A closed circuit breaker is held by a latch, which in turn leans on a small half-shaft that a finger can turn.

Seen from the front, breaker closed, measured from the latch's axis:

- It turns with a 12 mm axle.
- A 14 mm roller on an 8 mm stud, 11.7 mm right and 46.4 mm down, carries the rocker: about 1.7 kN straight down (estimate).
- Half-shaft: 12 mm, its axis 2 mm left and 71 mm down, with a notch 7 mm wide cut to its middle. Turned 25°, the notch's floor lies level and the latch must swing out over it, clockwise.
- While the breaker is open, the rocker holds the latch 14° out. The sprung half-shaft must not snap back into its way.
- The return spring hooks on a 4 mm pin, 24 mm left.
- 12 mm buffer, 26.6 mm right and 43.2 mm down: it stops the latch 0.8° further in.
- 10,000 trips; 500 a year.

The latch divides the load. The roller stands only 11.7 mm beside the axis, while the tail reaches 70 mm down, so the half-shaft feels 1,700 x 11.7 / 70 = 280 N.

It is milled from 4.76 mm 16MnCr5, which passes the 7 mm notch. It is TIG-welded to its axle and then case-hardened, because the tail's edge slides off the half-shaft at every trip.

- The tail's straight side stands 4 mm right of the axis, where it meets the half-shaft's flank.
- Its end is an arc of 70.3 mm about the latch's axis. The notch's floor lies 71 mm down, so the tail swings out 0.7 mm above it.
- The tail is about 20 mm broad. Held 14° out, it still covers the half-shaft; a narrow tail would let it spring back and bar the latch's return.
- The boss round the roller's stud has a radius of 8.5 mm and stops against the buffer.
- A short arm to the left takes the spring's pin.

The part in OpenSCAD (millimetres):

```openscad
// Trip latch. The rocker's load tries to swing it out; its tail bears on the half-shaft.

$fn = 96;

T5 = 4.76;
TRIP = [-47, 829];
ROCKER = [42, 844];
SECTOR_R = 80;
SECTOR_ANGLE = 168;
SMALL_ROLLER_D = 14;
STUD_SEAT = 8;
SECTOR_CORNER = polar(ROCKER, SECTOR_R, SECTOR_ANGLE);
LATCH = [-45, 900];
LATCH_TAIL = 70.3;
LATCH_BOSS = 8.5;
LATCH_ROLLER = SECTOR_CORNER + [3, -SMALL_ROLLER_D / 2];
AXLE_D = 12;
LATCH_FACE = TRIP[0] - LATCH[0] + AXLE_D / 2;
LATCH_PIN = polar(LATCH, 24, 180);
ANCHOR_D = 4;
eps = 0.01;

function polar(origin, radius, angle) = origin + radius * [cos(angle), sin(angle)];

// A lever's outline: two circles and their tangents.
module arm(hub, end, nose) {
    hull() {
        circle(r = hub);
        translate(end) circle(r = nose);
    }
}

// The outline with its sharp inside corners rounded, as an end mill leaves them.
module blended(radius = 3.5) {
    offset(r = -radius) offset(delta = radius) children();
}

// Through holes along z.
module holes(diameter, places) {
    for (p = places)
        translate([p[0], p[1], -eps]) cylinder(d = diameter, h = T5 + 2 * eps);
}

roller = LATCH_ROLLER - LATCH;

module side() {
    intersection() {
        polygon([
            [LATCH_FACE, roller[1]],
            [LATCH_FACE, -75],
            [LATCH_FACE + 23, -75],
            [roller[0] + 7, roller[1]]
        ]);
        circle(r = LATCH_TAIL, $fn = 360);
    }
    arm(10, roller, LATCH_BOSS);
    arm(10, LATCH_PIN - LATCH, 6);
}

module latch() {
    difference() {
        linear_extrude(height = T5) blended() side();
        holes(AXLE_D + 0.1, [[0, 0]]);
        holes(STUD_SEAT, [roller]);
        holes(ANCHOR_D, [LATCH_PIN - LATCH]);
    }
}

latch();
```
